- Closes a robot vacuum's spur gearbox and supports the circuit board above it, where users press the start button.
- Datum: spindle axis; z 0 at the gearbox plate's top face. Gears lie along x.
- Plate's rim, which locates the hood: 0.5 mm high, its outside 13.15 mm from the line between x = 0 and x = 46.
- Largest wheels: 25.5 mm across, centred at x = 0, 16 and 32; the motor pinion at x = 48 reaches z 8.7.
- Spindle's upper journal: 4 mm, z 9.3 to 11.3.
- Gear pins: 2 mm, at x = 16 and 32, ending at z 10.2; bought to ISO 2338, 16 mm long within 0.5. The gears' tops are at z 9.3 and 6.4; both must be kept down.
- Board underside: z 13.5. Button thrust comes down through the start switch, centred at (2.6, 3.1), and under a hard push through the button's two legs, at (12.0, −4.8) and (−6.8, 10.9).
- Start switch's four soldered terminals: in 1.1 mm holes, down to z 11.2; the nearest two are 3.7 mm from the spindle axis.
- Screws at (−18.5, 0) and (24, ±18.5).
- Grease inside, dust outside; 200,000 yearly.

This cover does three jobs: it steadies the shafts' upper ends, keeps the gears down and takes a thumb's push from the board. ABS, moulded with 1.5 mm walls, is stiff enough for all three.

- The ceiling is at z 9.5, 0.2 mm above the higher cluster. A boss hangs down to z 6.6 over the lower one and gives it the same play.
- Blind bores of 2.1 mm hold the pins' tops, and one of 4.2 mm is the spindle's upper bearing. Pins of 16 mm within 0.5 don't suit: in bores that end at z 10.4, one 0.5 mm too long would hold the hood 0.3 mm off the plate, and at x = 16, where the straight bore starts at z 9.8, one 0.5 mm too short ends at z 9.7 and isn't held, however deep the bore. So the plate's designer is asked for pins of 17 ±0.1 mm, cut to order, which end at z 11.1 to 11.3. The pins' bores end at z 11.4, 0.1 mm above the longest, and the shortest reaches 1.3 mm into the straight bore at x = 16. The bosses over them rise to z 12.6, 0.9 mm below the board.
- A 6 mm post over the spindle props the board at z 13.5. With a plain edge it would bear on the solder of the switch's two nearest terminals: with pads of 1.8 mm, that begins 2.8 mm from the axis, and the post reaches 3. A 1 mm chamfer brings its top in to 2 mm, 0.8 mm clear of the solder. Two small posts of 1.5 x 4 mm stand under the places where the button's legs land, so the board is not bent.
- The inside follows the large wheels with about 0.5 mm of room. Round the motor pinion it leaves 7 mm or more, since the hood keeps the plate's outline there.
- Three ears, 2 mm thick, take the screws that also clamp the plate.

CAD program (CadQuery, mm):

```python
"""Gearbox hood. Here z is counted from the ground under the robot: the brief's z 0 is at 40."""

import math
import cadquery as cq

THIN = 1.5
DRAFT = 1
THIN_COVE = THIN / 2
CLEAR = 2.9
RUN, SLIP = 0.2, 0.1  # play of a running hole, and of one that only locates
LEAD = 0.3  # chamfer at the mouth of a bore
BUTTON_Y = -91
BUTTON_SIZE = (26, 24.4, 3.5)
BUTTON_LEG = (THIN, 4)
TURRET_Y = -95
STUB_D = 4
SHAFT_D = 2
PIN_L = 17  # cut to order, within 0.1
MODULE = 0.5
PINION_TEETH, WHEEL_TEETH, GEAR_W, GEAR_STEP = 15, 49, 2.5, 2.9
STAGE = MODULE * (PINION_TEETH + WHEEL_TEETH) / 2
GEARBOX_ANGLE, GEARBOX_Z, GEARBOX_CEILING, GEAR_Z, GEARBOX_R = 40, 38.5, 49.5, 40.7, 14.9
PIN_Z = GEARBOX_CEILING + 1.7 - PIN_L
GEARBOX_SCREWS, GEARBOX_EAR_Z = [(-18.5, 0), (24, -18.5), (24, 18.5)], 42
BOARD_Z = 53.5


def mirrored(x, y):
    return [(x, y), (-x, y)]


def polar(r, angle):
    return r * math.cos(math.radians(angle)), r * math.sin(math.radians(angle))


def boss(d, x, z0, z1):
    return cq.Workplane(origin=(x, 0, z0)).circle(d / 2).extrude(z1 - z0)


def bore(d, mouth, end, lead=LEAD):
    """A hole for a shaft, with a lead-in."""
    return (
        cq.Workplane("XZ")
        .polyline([(0, mouth), (d / 2 + lead, mouth), (d / 2, mouth + lead), (d / 2, end), (0, end)])
        .close()
        .revolve(360, (0, 0), (0, 1))
    )


def gearbox_outline(z, grow=0):
    length, r = 3 * STAGE - 2, GEARBOX_R + grow
    return cq.Workplane(origin=(length / 2, 0, z)).slot2D(length + 2 * r, 2 * r)


def gearbox_ear(x, y, z0, z1):
    """An ear round a screw, with sides that spread toward the gearbox."""
    root_x, root_r, tip_r = max(x, 0), 9, 3.4
    reach = math.hypot(x - root_x, y)
    angle = math.degrees(math.acos((root_r - tip_r) / reach))
    root_px, root_py = polar(root_r, angle)
    tip_px, tip_py = polar(tip_r, angle)
    return (
        cq.Workplane(origin=(0, 0, z0))
        .moveTo(root_px, -root_py)
        .lineTo(reach + tip_px, -tip_py)
        .threePointArc((reach + tip_r, 0), (reach + tip_px, tip_py))
        .lineTo(root_px, root_py)
        .close()
        .extrude(z1 - z0)
        .rotate((0, 0, 0), (0, 0, 1), math.degrees(math.atan2(y, x - root_x)))
        .translate((root_x, 0, 0))
    )


floor, top, keeper = GEARBOX_Z + THIN, GEARBOX_CEILING + THIN, GEAR_Z + GEAR_STEP + GEAR_W + 0.5

hood = gearbox_outline(floor).extrude(GEARBOX_EAR_Z - floor)
for x, y in GEARBOX_SCREWS:
    hood = hood.union(gearbox_ear(x, y, floor, GEARBOX_EAR_Z))
hood = hood.cut(
    cq.Workplane(origin=(0, 0, floor)).pushPoints(GEARBOX_SCREWS).circle(CLEAR / 2).extrude(GEARBOX_EAR_Z - floor)
)

hood = hood.union(
    gearbox_outline(GEARBOX_EAR_Z)
    .extrude(top - GEARBOX_EAR_Z, taper=DRAFT)
    .faces(">Z")
    .edges()
    .fillet(THIN_COVE + THIN)
)
hood = hood.cut(
    gearbox_outline(floor, -THIN)
    .extrude(GEARBOX_CEILING - floor, taper=DRAFT)
    .faces(">Z")
    .edges()
    .fillet(THIN_COVE)
)

# props the board under the switch; the chamfer clears the solder
hood = hood.union(boss(6, 0, top, BOARD_Z).faces(">Z").edges().chamfer(1))

# and under the button's legs
hood = hood.union(
    cq.Workplane(origin=(0, 0, GEARBOX_CEILING))
    .pushPoints(mirrored((BUTTON_SIZE[0] - THIN) / 2, BUTTON_Y - TURRET_Y))
    .rect(*BUTTON_LEG)
    .extrude(BOARD_Z - GEARBOX_CEILING, taper=DRAFT)
    .rotate((0, 0, 0), (0, 0, 1), -GEARBOX_ANGLE)
)

hood = hood.union(boss(5, 2 * STAGE, keeper, GEARBOX_CEILING))
for stage, mouth in ((1, GEARBOX_CEILING), (2, keeper)):
    hood = hood.union(boss(5, stage * STAGE, top, top + 1.6))
    hood = hood.cut(bore(SHAFT_D + SLIP, mouth, PIN_Z + PIN_L + RUN).translate((stage * STAGE, 0, 0)))
hood = hood.cut(bore(STUB_D + RUN, GEARBOX_CEILING, top + 0.9, 0.4))

result = hood
```
